- Holds one fixing point of a robot's front base cover above a steel deck. Four per robot, 4,000 a year.
- Datum: the flat end of the cover's boss, which faces rearward, and the deck's top.
- The boss is centred 26.5 mm above the deck and takes an M4 screw driven from behind.
- The deck has two M4 threads, 13 and 24 mm behind the boss's end, in line with it.
- Someone may push on the cover with 100 N. At worst, all of it reaches one bracket, rearward at the boss.
- Dry indoor use.

The boss faces backward and the deck faces up, so the part is an angle: one bend in 2 mm S235, laser cut, tumbled and zinc plated.

It is 24 mm wide. With 100 N at the boss, the foot at its first screw hole, where 19.5 mm is left, sees 100 x 25.5 / (19.5 x 2² / 6) = 196 MPa, below the steel's 235. A width of 18 mm would leave 13.5 mm there and give 283 MPa, 20% over the yield point, so a hard shove that all reaches one bracket could bend it.

The upright is 34.5 mm high, which leaves 8 mm above the screw's centre. The foot is 31 mm long and extends rearward, under the screwdriver's path. Two screws in it stop the bracket from swivelling on the deck, and hold the foot flat, so that its width takes the torque when the cover screw is tightened. All holes are 4.5 mm, for a little play between cover and deck.

The model, in OpenSCAD:

```openscad
// Cover bracket.

$fn = 96;

SLOT_Z = 208.5;
DECK_Z = 178;
DECK_T = 4;
DECK_TOP = DECK_Z + DECK_T;
LIGHT_T = 2;

COVER_FOOT_HOLES = [13, 24];

h = SLOT_Z - DECK_TOP;
width = 24;  // this width bears 100 N at the boss

function arc(centre, r, from, to, steps = $fn / 4) =
    [for (i = [0:steps]) let (a = from + (to - from) * i / steps) centre + r * [cos(a), sin(a)]];

// Hole along z, reaching depth to both sides of the plane.
module hole(d, depth = 12) {
    cylinder(d = d, h = 2 * depth, center = true);
}

// Section of a sheet folded to an L, with an inside radius of one thickness.
module folded(length, height, t) {
    bend = [2 * t, 2 * t];
    polygon(concat(
        [[0, height]],
        arc(bend, 2 * t, 180, 270),
        [[length, 0], [length, t]],
        arc(bend, t, 270, 180),
        [[t, height]]
    ));
}

difference() {
    rotate([90, 0, 90])
        linear_extrude(width, center = true)
            folded(COVER_FOOT_HOLES[1] + 7, h + 8, LIGHT_T);

    for (y = COVER_FOOT_HOLES)
        translate([0, y, 0])
            hole(4.5);

    translate([0, 0, h])
        rotate([90, 0, 0])
            hole(4.5);
}
```
